- Links a micro servo's output gear to its angle sensor, steadies that gear's lower end, and is the axle of a free-running gear.
- Heights are from the nylon deck's bearing face, up positive.
- Deck: 1.50 mm bore, from 0 down to -1.4.
- Free gear: 1.50 mm bore, underside carried at +0.4, top at +3.05.
- Output gear: underside at +3.15, with a D-shaped seat 1.8 mm deep, 1.44 mm round, flat 0.57 mm from the axis. It must not slip or rock.
- Sensor rotor: D-bore 1.28 mm across the flat, from -2.75 to -4.8; no lost motion allowed. Its flat faces the same way as the seat's.
- Another gear's tips pass 1.5 mm from the axis, up to +0.25.
- Loads: 39 N sideways in the deck, 125 N mm bending at the seat's mouth, 40 N downward.
- 60,000 a year.

Bending decides the material. At the seat's mouth the D-section has a modulus of about 0.265 mm³, so 125 N mm gives some 470 MPa. 42CrMo4 bar, already tempered to about 30 HRC, carries that without heat treatment after machining.

The shaft is turned to 1.46 mm, which runs with 0.04 mm of play in deck and free gear and presses by 0.02 mm into the seat. A flange of 2.6 x 0.4 mm stands on the deck. It takes the downward push and carries the free gear, and its edge stays 0.2 mm clear of the passing teeth.

Each end has a flat 1.9 mm long, 0.58 mm from the axis. The shaft then measures 1.31 mm across and grips the rotor by 0.03 mm. Both flats are milled in one set-up, so that they line up. The two ends are identical, so the shaft cannot be fitted upside down.

CAD program (CadQuery, mm):

```python
"""Sensor shaft. Stands in the deck's journal as the second gear's axle; one flat keys the output gear, the other turns the potentiometer. Origin: the middle of its lower end, 4.55 mm below the deck's bearing face"""

import cadquery as cq

LEAD_IN = 0.15
Z_WELL = 16.4
FIRST_FACE = 0.6
SECOND_FACE = 0.7
THIRD_FACE = 1.3
PIN_FLOAT, GEAR_2_FLOAT, OUTPUT_FLOAT, FACE_GAP = 0.2, 0.1, 0.15, 0.15
Z_GEAR_1 = Z_WELL + FACE_GAP
Z_GEAR_2 = Z_GEAR_1 + FIRST_FACE + PIN_FLOAT + FACE_GAP
Z_GEAR_3 = Z_GEAR_2 + SECOND_FACE + GEAR_2_FLOAT + OUTPUT_FLOAT + FACE_GAP
Z_OUTPUT = Z_GEAR_3 + THIRD_FACE + PIN_FLOAT + FACE_GAP
RUNNING_PLAY = 0.04
ENTRY_L = 0.3
SHAFT_BORE, SHAFT_SEAT_L, FLANGE_D, FLANGE_T = 1.5, 1.8, 2.6, 0.4
ROTOR_ACROSS = 1.28
ROTOR_GRIP = 0.03
SHAFT_D = SHAFT_BORE - RUNNING_PLAY
AXLE_L = Z_OUTPUT + SHAFT_SEAT_L - Z_GEAR_2
FLAT_L = SHAFT_SEAT_L + GEAR_2_FLOAT
SHAFT_L = 2 * AXLE_L + FLANGE_T
FLAT_X = ROTOR_ACROSS + ROTOR_GRIP - SHAFT_D / 2

r = SHAFT_D / 2
shaft = (
    cq.Workplane("XZ")
    .polyline([(0, 0), (r - LEAD_IN, 0), (r, ENTRY_L), (r, SHAFT_L - ENTRY_L), (r - LEAD_IN, SHAFT_L), (0, SHAFT_L)])
    .close()
    .revolve(360, (0, 0), (0, 1))
)
flange = cq.Workplane("XY", origin=(0, 0, AXLE_L)).circle(FLANGE_D / 2).extrude(FLANGE_T)
flats = (
    cq.Workplane("XY")
    .pushPoints([(FLAT_X, 0, 0), (FLAT_X, 0, SHAFT_L - FLAT_L)])
    .box(SHAFT_D, SHAFT_D, FLAT_L, centered=(False, True, False))
)

result = shaft.union(flange).cut(flats)
```
